- Drives a clamp both ways in a 40 mm bore at up to 6 bar, so 754 N at most.
- Datum: z = 0 on the rod-side face, which seats on a spindle's 15 mm collar.
- The spindle's M10 x 1 stub reaches to z = 14.2. A key must get at its end from the far side. Anaerobic sealant locks the piston on the stub and keeps air from leaking through the thread.
- Bought rings: double-acting seal 40 x 32 x 3.25 mm, slit guide ring 40 x 37 x 2.5 mm.
- With the clamp closed and the rod at its shortest, the slot for the opening air lies in the bore's wall at z = 0.3 to 2.3. Its air must reach the rod-side face, and the seal must stay off it.
- Opening ends on the end cap's flat face, outside a 32 mm recess.
- A cushion seal for a 14 mm spear has its lip 0.5 mm beyond that face and must be engaged for the last 3.5 mm. The recess behind it is 5.8 mm deep.
- Every millimetre of length here lengthens the clamp.
- 1,500 a year.

Length costs most here, so I add up the least that works: a 1.2 mm land, 2.6 mm for the guide ring, 1 mm, 3.5 mm for the seal and a last 1.2 mm land. That makes 9.5 mm.

Everything is round about one axis, so the piston is turned from 6061 bar in one clamping, with grooves, thread and hub concentric. The body is 39.4 mm, the first land 38.4 mm. It clears the bore by at least 0.3 mm all round, and only the acetal ring and the seal touch the wall. The 0.8 mm gap round the first land lets the opening air in from its slot, and with the guide ring first the seal's groove starts at z = 4.8, 2.5 mm past the slot.

The cushion's spear is a 14 mm hub on the far face. It is 5 mm long: 4 mm at full diameter, which gives the 3.5 mm of engagement, and a 1 mm lead-in for the seal's lip. The M10 x 1 thread runs right through body and hub, 14.5 mm in all, so the hub adds thread length and leaves the stub's end open to the key. The flat ring outside 32 mm is the stop.

The model, in build123d:

```python
"""Piston."""

from collections import namedtuple
from math import acos, copysign, dist, tan
from build123d import *

Thread = namedtuple("Thread", "d pitch core depth drilled")
LEAD_IN = 0.3
BORE = 40
PISTON_D, PISTON_L, PISTON_NOSE_D = 39.4, 9.5, 38.4
PISTON_HUB_D, PISTON_HUB_L, HUB_TAPER = 14, 5, (0.5, 1)             # the hub is the cushion's spear; its lead-in, radial and axial
BAND_ID = 37
BAND_Z = 1.2
BAND_GROOVE_W = 2.6
SEAL_ID = 32
SEAL_Z = 4.8
SEAL_GROOVE_W = 3.5
STUB = Thread(10, 1, 9, 14.2, PISTON_L + PISTON_HUB_L)


def rounded(corners):
    """A closed outline from corners (x, y) or (x, y, fillet): nodes (x, y, r), each reached by a line (r = 0) or an arc (r > 0 turns left)."""
    nodes = []
    for k, corner in enumerate(corners):
        here, r = Vector(corner[:2]), corner[2] if len(corner) > 2 else 0
        back, on = ((Vector(corners[i % len(corners)][:2]) - here).normalized() for i in (k - 1, k + 1))
        reach = r / tan(acos(back.dot(on)) / 2) if r else 0
        for point, radius in ((here + back * reach, 0), (here + on * reach, copysign(r, on.cross(back).Z))):
            if not nodes or dist(nodes[-1][:2], (point.X, point.Y)) > 1e-6:
                nodes.append((point.X, point.Y, radius))
    return nodes


def outline(corners, plane=Plane.XY):
    """The face inside such an outline."""
    nodes = rounded(corners)
    with BuildLine(mode=Mode.PRIVATE) as rim:
        for a, (x, y, r) in zip(nodes[-1:] + nodes, nodes):
            RadiusArc(a[:2], (x, y), -r) if r else Line(a[:2], (x, y))
    return plane * Face(Wire(rim.edges()))


def oblong(x0, y0, x1, y1, r=0):
    return [(x0, y0, r), (x1, y0, r), (x1, y1, r), (x0, y1, r)]


def turned(profile):
    """Adds the body of a profile (radius, z) about z."""
    revolve(outline(profile, Plane.XZ), Axis.Z)


PISTON_PROFILE = [(PISTON_NOSE_D / 2 - LEAD_IN, 0), (PISTON_NOSE_D / 2, LEAD_IN), (PISTON_NOSE_D / 2, BAND_Z + BAND_GROOVE_W),
                  (PISTON_D / 2, BAND_Z + BAND_GROOVE_W), (PISTON_D / 2, PISTON_L - LEAD_IN), (PISTON_D / 2 - LEAD_IN, PISTON_L),
                  (PISTON_HUB_D / 2, PISTON_L), (PISTON_HUB_D / 2, STUB.drilled - HUB_TAPER[1]), (PISTON_HUB_D / 2 - HUB_TAPER[0], STUB.drilled)]

with BuildPart() as piston:
    turned([(STUB.d / 2, 0), *PISTON_PROFILE, (STUB.d / 2, STUB.drilled)])
    for d, z, width in ((BAND_ID, BAND_Z, BAND_GROOVE_W), (SEAL_ID, SEAL_Z, SEAL_GROOVE_W)):
        revolve(outline(oblong(d / 2, z, BORE / 2, z + width), Plane.XZ), Axis.Z, mode=Mode.SUBTRACT)

result = piston.part
```
